The battery lead of a quadcopter leaves the frame between two flat plates. Its inner ends are soldered to a circuit board, and people tug at the outer end whenever they change the pack. Design the piece that keeps those tugs off the solder.

Datum: the point midway between the two wires, halfway between the plates.

- The plates' inner faces are 5 mm above and below it.
- The wires are 3.4 mm thick, soft-insulated, side by side at 3.5 mm pitch.
- To one side, the face of an M3 bolt is 6.5 mm away.
- Along the wires the plates offer a solid band about 11 mm deep.

The upper plate goes on last and is bolted down. The wires can be threaded before they are soldered. Ten a year, used outdoors in dry weather.

Closing the frame can do the clamping. A rubber block 11.2 mm high stands on edge in the 10 mm gap, so the upper plate squeezes it by 1.2 mm and it squeezes the wires. It needs no screw of its own.

The two wires together measure 6.9 × 3.4 mm. The slot is 6.5 × 3 mm, so it already holds them before the plates close. It is a closed slot, which is possible because the wires are threaded first.

The block is 12 mm wide. That leaves 2.75 mm of rubber beside the slot and 0.5 mm to the bolt. Along the wires it is 4 mm thick, well inside the solid band, so one cut through 4 mm sheet makes it. Corners are rounded to 1 mm. Adhesive on the lower edge keeps it in place until the frame is closed.

CAD program (build123d, mm):

```python
"""Lead grip. Stands on edge between the plates."""

from build123d import *

GRIP = (4, 12, 11.2)
GRIP_SLOT = (6.5, 3)

with BuildPart() as grip:
    with BuildSketch():
        RectangleRounded(GRIP[1], GRIP[2], 1)
        SlotOverall(*GRIP_SLOT, mode=Mode.SUBTRACT)
    extrude(amount=GRIP[0])

result = grip.part
```
